An electric track drive needs a shaft that joins brake, rotor and planetary gearing. Stations in mm from the brake end.

- 0: magnet holder, stem 10 mm across and 7 long, in the end face.
- 11 to 36: brake hub, bore 25, keyed 8 mm wide, kept on by a circlip.
- 48 to 62 and 116 to 130: ball bearings, bore 35.
- 77 to 107: rotor hub, bore 40, keyed 12 mm wide; fitted from the brake end, it needs a stop at 107.
- 132 to 139: oil seal for a 35 mm shaft.
- 156 to 178: an 18-tooth gear, module 1.5, drives three planet gears with 48 teeth, 21.8 mm wide.
- The front bearing and seal go on from the gear end.
- 72 N·m peak, 3,300 rpm; oil at the gears only.
- 200 a year.

A separate pinion on a spline would need room that an 18-tooth gear doesn't have, so I cut the gear on the shaft itself. Its tips are 30 mm across, and the 35 mm bearing and seal slide over them.

At peak each planet takes 72 / 0.0135 / 3 = 1,780 N from the gear. That is about 175 MPa at the tooth root and some 900 MPa of contact pressure on the flanks, which calls for case-hardened 16MnCr5. The hard skin also serves the seal's lip. The shaft is turned, its key seats are milled and the gear hobbed; then it is hardened, and the seats are ground.

Diameters step up from both ends to a 46 mm collar at 107, which stops the rotor hub. Ahead of it a 41 mm shoulder locates the front bearing.

Behind the gear, a 22 mm neck lies below the 23.25 mm tooth roots, so the hob can run out. Its 14 mm of length suits a hob 40 mm across; one of 56 mm would cut into the seal's journal. The neck is the thinnest solid section: 72 N·m gives 34 MPa of shear there.

The model, in FreeCAD:

```python
"""Rotor shaft."""

import math
import FreeCAD as App
import Part
from FreeCAD import Vector


def polar(radius, angle, centre=(0, 0)):
    return centre[0] + radius * math.cos(math.radians(angle)), centre[1] + radius * math.sin(math.radians(angle))


U_BRAKE = 288
U_PLANET = 399
U_CARRIER = 422
U_SHAFT = 243
U_REAR_BEARING = 291
U_ROTOR_HUB = 320
U_FRONT_BEARING = 359
U_MOTOR_SEAL = 375
ROTOR_HUB_L = 30
ROTOR_SEAT = 40
JOURNAL_R, HUB_SEAT_R, BRAKE_SEAT_R, NECK_R = 17.505, ROTOR_SEAT / 2 + 0.04, 12.49, 11  # k5, v6 and g6 seats; the neck lets the hob run out
SHAFT_GROOVE_R = 11.95
SHAFT_GROOVE_W = 1.3
BRAKE_FLANGE = 9
BRAKE_BORE = 25
BRAKE_HUB_L = 25
MAGNET_SEAT_R = 5.05
HOLDER_STEM = 7
MODULE = 1.5
SUN_TEETH = 18
BACKLASH = 0.12
ROTOR_KEY, BRAKE_KEY = (12, 8, 28, 5), (8, 7, 20, 4)  # DIN 6885 A: width, height, length, depth in the shaft
U_ROTOR_KEY, U_BRAKE_KEY = U_ROTOR_HUB + ROTOR_HUB_L / 2 - 1, U_BRAKE - BRAKE_FLANGE - BRAKE_HUB_L / 2


def from_station(u, points):
    return [(r, z - u, *more) for r, z, *more in points]


U_NECK, U_SUN, U_SHAFT_END, U_SHAFT_CLIP = U_MOTOR_SEAL + 10, U_PLANET, U_CARRIER - 1, U_BRAKE - BRAKE_FLANGE - BRAKE_HUB_L
SUN_TIP_R = MODULE * (SUN_TEETH + 2) / 2
ROTOR_SHAFT = from_station(U_SHAFT, [
    (0, U_SHAFT + HOLDER_STEM + 1), (MAGNET_SEAT_R, U_SHAFT + HOLDER_STEM + 1), (MAGNET_SEAT_R, U_SHAFT), (BRAKE_SEAT_R, U_SHAFT, 1), (BRAKE_SEAT_R, U_SHAFT_CLIP - SHAFT_GROOVE_W),
    (SHAFT_GROOVE_R, U_SHAFT_CLIP - SHAFT_GROOVE_W), (SHAFT_GROOVE_R, U_SHAFT_CLIP), (BRAKE_SEAT_R, U_SHAFT_CLIP), (BRAKE_SEAT_R, U_BRAKE - BRAKE_FLANGE), (15, U_BRAKE - BRAKE_FLANGE),
    (15, U_REAR_BEARING - 1), (JOURNAL_R, U_REAR_BEARING - 1, 1), (JOURNAL_R, U_REAR_BEARING + 14), (HUB_SEAT_R, U_REAR_BEARING + 14, 0.5),
    (HUB_SEAT_R, U_ROTOR_HUB + ROTOR_HUB_L), (23, U_ROTOR_HUB + ROTOR_HUB_L), (23, U_FRONT_BEARING - 2), (20.5, U_FRONT_BEARING - 2),
    (20.5, U_FRONT_BEARING), (JOURNAL_R, U_FRONT_BEARING), (JOURNAL_R, U_NECK, 2), (NECK_R, U_NECK), (NECK_R, U_SUN),
    (SUN_TIP_R, U_SUN), (SUN_TIP_R, U_SHAFT_END, 0.5), (0, U_SHAFT_END)])


def chamfered(points):
    """The corners of a turned section, with its chamfers worked in."""
    out = []
    for before, (r, z, *size), after in zip(points[-1:] + points, points, points[1:] + points[:1]):
        for other in (before, after) if size else ():
            share = size[0] / math.dist((r, z), other[:2])
            out.append((r + (other[0] - r) * share, z + (other[1] - z) * share))
        if not size:
            out.append((r, z))
    return out


def turned(points):
    corners = [Vector(r, 0, z) for r, z in chamfered(points)]
    half = Part.Face(Part.makePolygon(corners + corners[:1]))
    return half.revolve(Vector(0, 0, 0), Vector(0, 0, 1), 360)


def flank_angle(teeth, radius, thinned):
    """Half the angle that an involute tooth of 20 degrees fills at this radius."""
    pitch_r, pressure = MODULE * teeth / 2, math.radians(20)
    roll = math.acos(min(1, pitch_r * math.cos(pressure) / radius))
    return math.degrees((math.pi * MODULE / 2 - thinned) / (2 * pitch_r) + math.tan(pressure) - pressure - math.tan(roll) + roll)


def gear(teeth):
    root, tip = MODULE * (teeth / 2 - 1.25), MODULE * (teeth / 2 + 1)
    foot = max(root, MODULE * teeth / 2 * math.cos(math.radians(20)))
    edges = []
    for k in range(teeth):
        point = lambda r, side, k=k: Vector(*polar(r, 360 * k / teeth + side * flank_angle(teeth, r, BACKLASH)), 0)
        if foot > root:
            edges.append(Part.makeLine(point(root, -1), point(foot, -1)))
        edges.append(Part.Arc(point(foot, -1), point((foot + tip) / 2, -1), point(tip, -1)).toShape())
        edges.append(Part.makeLine(point(tip, -1), point(tip, 1)))
        edges.append(Part.Arc(point(tip, 1), point((foot + tip) / 2, 1), point(foot, 1)).toShape())
        if foot > root:
            edges.append(Part.makeLine(point(foot, 1), point(root, 1)))
        edges.append(Part.makeLine(point(root, 1), point(root, -1, k + 1)))
    return Part.Face(Part.Wire(edges))


SHAFT_KEYS = [(ROTOR_KEY, ROTOR_SEAT / 2, U_ROTOR_KEY - U_SHAFT), (BRAKE_KEY, BRAKE_BORE / 2, U_BRAKE_KEY - U_SHAFT)]


def key_seat(size, shaft_r, z):
    width, height, length, depth = size
    x, r = shaft_r - depth, width / 2
    low, high = z - length / 2 + r, z + length / 2 - r
    slot = Part.Wire([
        Part.makeLine(Vector(x, -r, low), Vector(x, -r, high)),
        Part.Arc(Vector(x, -r, high), Vector(x, 0, high + r), Vector(x, r, high)).toShape(),
        Part.makeLine(Vector(x, r, high), Vector(x, r, low)),
        Part.Arc(Vector(x, r, low), Vector(x, 0, low - r), Vector(x, -r, low)).toShape()])
    return Part.Face(slot).extrude(Vector(height, 0, 0))


shaft = turned(ROTOR_SHAFT)

sun_l = U_SHAFT_END - U_SUN
sun = gear(SUN_TEETH).extrude(Vector(0, 0, sun_l))
gaps = Part.makeCylinder(SUN_TIP_R + 1, sun_l).cut(sun)
shaft = shaft.cut(gaps.translated(Vector(0, 0, U_SUN - U_SHAFT)))

for size, shaft_r, z in SHAFT_KEYS:
    shaft = shaft.cut(key_seat(size, shaft_r, z))

result = shaft.removeSplitter()
Part.show(result)
```
